This frame member lies under the tooling of a hand-powered tube bender. Positions are (x, y) in mm from the main axis, with y along the frame.

- Main axis: a hollow M33 x 1.5 bolt screws in from below, and its shoulder seats underneath. The die stands on top.
- Counter-die pins drop in at (-39, 150), 18 mm, and at x -39, y 193, 233, 273 and 313, 32 mm.
- Posts with 22 x 4 mm spigots stand at (-49, 433), (12, 364) and (12, 488). Their M16 bolts end here, except the last, which passes through.
- Lever pivot pin: 18 mm, at (-59, 479).
- Screws: M6 at (-4, 400), M16 at (-54, 381).
- A holding lever presses on the side at x 30, y 445 to 482, with 4.4 kN.
- As bending begins, a pin up to 22 mm thick stands at (4, 49), (10, 98) or (15, 139). From there it swings clockwise round the main axis. So does a 50 mm post, 90 mm out, until it stops on the slanted side of this part's nose.
- The lever's link moves at this part's height. At the end of a pull its eye, 34 mm across, can stand at about (-30, 500).
- Pull between main axis and counter-die pin: 25 kN, within 16 degrees of y.
- 500 a year.

Everything here lies in one plane, so the part is a flat bar of 25 mm S355. A laser cuts the outline. The holes that take pins, threads and spigots are then drilled, bored and tapped, because the pins must line up with another plate above.

The outline follows the neighbours. Between y = 42 and 154 the bar is cut back to x = -18, so that the pin that turns the die can stand there as a bend begins. Further out, the side at x = 30 is straight and gives the holding lever a flat face.

The cut leaves a neck 56 mm wide. Its weakest section runs through the 18 mm hole, where 38 mm of steel remains. A pull of 25 kN passing 92 mm to one side gives 25,000/950 + 25,000 x 92/10,260 = 250 N/mm², which S355 carries.

The spigot seats are 4.5 mm deep, so the spigots never reach the bottom. That leaves 20.5 mm of M16 thread under two of them.

CAD program (build123d, mm):

```python
"""Upper base bar."""

from build123d import *

BAR = 25
EDGE = 0.5
M6, M8, M10, M16, M33 = 6, 8, 10, 16, 33
CLEAR = {M6: 6.6, M8: 9, M10: 11, M16: 17.5}
LARGE_D = 32
PIN_D = 18
NEAR, FAR, NOSE, END = -74, 30, -28, 505
BAR_NOSE = [(NEAR, 66, 10), (-24, NOSE, 10), (FAR, NOSE, 10), (FAR, 24, 10), (-18, 42, 15), (-18, 154, 5), (FAR, 165, 5)]
BAR_END = [(FAR, END, 8), (-6, END, 5), (-12, 478, 14), (-39, 478, 6), (-52, 494, 12), (NEAR, 494, 15)]  # the notch clears the eye of the lever's link
FRAME_POSTS = [(-49, 433), (12, 364)]
TIE_POST = (12, 488)
POST_SPIGOT = (22, 4)  # it locates the bars on each other
COUNTER_AT = (-39, 150)
LARGE_HOLES = [(COUNTER_AT[0], 193 + 40 * i) for i in range(4)]
PAD_AT = (-54, 381)
POINTER_AT = (-4, 400)
PIVOT = (-59, 479)
BED_THREADS = [(M33, (0, 0)), (M6, POINTER_AT), *[(M16, at) for at in (*FRAME_POSTS, PAD_AT)]]


def rounded(corners):
    """An outline through corners (x, y, radius)."""
    with BuildSketch() as outline:
        with BuildLine():
            Polyline([c[:2] for c in corners], close=True)
        make_face()
        for x, y, r in corners:
            if r:
                fillet(outline.vertices().sort_by_distance((x, y))[0], r)
    return outline.sketch


def holes(d, *places):
    with Locations(*places):
        Circle(d / 2, mode=Mode.SUBTRACT)


def spigot_seats(spigot, z, *places):
    with Locations(*[(x, y, z) for x, y in places]):
        Cylinder(spigot[0] / 2, 2 * (spigot[1] + EDGE), mode=Mode.SUBTRACT)


with BuildPart() as bar:
    with BuildSketch():
        add(rounded(BAR_NOSE + BAR_END))
        holes(PIN_D, COUNTER_AT, PIVOT)
        holes(LARGE_D, *LARGE_HOLES)
        holes(CLEAR[M16], TIE_POST)
        for d, at in BED_THREADS:
            holes(d, at)
    extrude(amount=BAR)
    spigot_seats(POST_SPIGOT, BAR, *FRAME_POSTS, TIE_POST)

result = bar.part
```
